Background: a silicone suction cup picks up glass tiles and wears out, so operators pull it off and push on a new one. This part joins the cup to the ejector above it.

Requirements:
- Ejector: M5 thread, 5.3 mm deep, in a flat face. A rubber ring, 5 x 7.5 mm and 0.5 mm thick when squeezed, seals that joint.
- Cup: neck bore 3.2 mm, 5 mm of grip length, 9 mm outside; its top needs a flat shoulder.
- Suction must pass freely; the ejector's jet is 0.7 mm.
- It takes 29 N of push if the slide drives down on something hard, and 4 N of pull.
- A small spanner must reach it. Keep it no wider than the cup.
- Make 80 a year.

One end must seal on a flat face and the other must hold soft silicone, with something to turn between them. Hexagon brass bar, 7 mm across flats, gives the spanner faces for free; both ends are then turned.

The hexagon is 3 mm high. Its upper face squeezes the rubber ring and its lower one is the cup's shoulder. Above it stand 4.5 mm of stem, of which the first 1.2 mm is a 3.9 mm neck. The thread therefore never binds before the ring is squeezed, and the tip stops 1.3 mm short of the end of the ejector's thread.

Below, a 3.2 mm neck ends in a 4 mm barb with a tapered nose. The cup stretches over it and closes behind it. A 1.5 mm hole runs right through, over four times the jet's area, and leaves 0.85 mm of wall at the neck.

CAD program (OpenSCAD, mm):

```openscad
// Cup stem.

$fn = 96;

STEM_AF = 7;
STEM_HEX = 3;
BARB_D = 4;
BARB_L = 5;
eps = 0.01;

r = BARB_D / 2;
tip = -STEM_HEX - BARB_L;

// Revolves (radius, z) points about Z.
module turned(outline) {
    rotate_extrude() polygon(outline);
}

module hexagon(across, z0, z1) {
    translate([0, 0, z0])
        cylinder(r = across / 2 / cos(30), h = z1 - z0, $fn = 6);
}

difference() {
    union() {
        hexagon(STEM_AF, -STEM_HEX, 0);
        turned([[0, -eps], [1.95, -eps], [1.95, 1.2], [2.5, 1.2], [2.5, 4], [2, 4.5], [0, 4.5]]);
        turned([
            [0, -STEM_HEX + eps], [r - 0.4, -STEM_HEX + eps], [r - 0.4, tip + 2],
            [r, tip + 2], [r, tip + 1], [r - 0.5, tip], [0, tip]
        ]);
    }
    translate([0, 0, tip - eps])
        cylinder(d = 1.5, h = 4.5 - tip + 2 * eps);
}
```
